On each side of a crop-spraying drone's frame, a wall must part the dry electronics bay from the wet opening that holds the tank and a battery; 600 are needed a year. Measured from the middle of the opening, with x to the side and y along the aircraft, it stands between two flat plates 56 mm apart and seals at its ends against the flat backs of two cross beams at y = ±219, which reach out to x = 100. The opening's edge reaches at most x = 115 beside the tank and steps out to x = 152 between y = ±86 for the battery, whose catch projects to x = 153.6, while a circuit board begins at x = 157; the wall carries no load but meets spray and fertiliser.

The wall has to follow a stepped opening and leak nowhere, so I make it as one strip with no joint between the two beams. It is 1.21 mm 5052-H32, laser-cut and given six bends of 1.5 mm inside radius; this alloy takes such bends and resists the wet.

The tightest place is beside the battery. There the wall's inner face stands at x = 154.5, 0.9 mm clear of the catch, and its outer face at 155.7, 1.3 mm short of the board. Beside the tank it stands 0.4 mm behind the plates' edge, so it never narrows the opening.

The strip is 55.7 mm high. That leaves 0.15 mm at each plate for sealant, and lets the plates close without pinching it. Each end turns inward and laps 15 mm over the back of a beam, which gives the sealant a face to hold rather than an edge. Anodising protects the surface.

The model, in CadQuery:

```python
"""Well wall. A bent strip that parts the dry room from tank and battery; its ends lap on the cross beams."""

import cadquery as cq

BAY = 56  # between the plates
FRAME_Y = 236
RAIL_FLANGE = 16
BEAM_LENGTH = 200
SEAM = 0.15  # filled with PU sealant: plates, rails, blocks and walls close one dry room for all boards
WELL_X = 115
BATTERY_X = (71, 151)
BATTERY_HALF = 85
BARB = 2.6
COVER_THICK = 1.21
COVER_BEND = 1.5
BEAM_Y = FRAME_Y - RAIL_FLANGE - 1  # the back of a cross beam
WALL_X, WALL_Y, WALL_LAP = (WELL_X + 1, BATTERY_X[1] + BARB + 1.5), (BATTERY_HALF + 3, BEAM_Y - COVER_THICK / 2), 15

radius = COVER_BEND + COVER_THICK / 2  # of the strip's middle line

# half of the strip, from the middle of the well to the lap on the beam
path = (
    cq.Workplane("XY")
    .moveTo(WALL_X[1], 0)
    .lineTo(WALL_X[1], WALL_Y[0] - radius)
    .tangentArcPoint((WALL_X[1] - radius, WALL_Y[0]), relative=False)
    .lineTo(WALL_X[0] + radius, WALL_Y[0])
    .tangentArcPoint((WALL_X[0], WALL_Y[0] + radius), relative=False)
    .lineTo(WALL_X[0], WALL_Y[1] - radius)
    .tangentArcPoint((WALL_X[0] - radius, WALL_Y[1]), relative=False)
    .lineTo(BEAM_LENGTH / 2 - WALL_LAP, WALL_Y[1])
)

result = (
    cq.Workplane("XZ", origin=(WALL_X[1], 0, 0))
    .rect(COVER_THICK, BAY - 2 * SEAM)
    .sweep(path)
    .mirror("XZ", union=True)
)
```
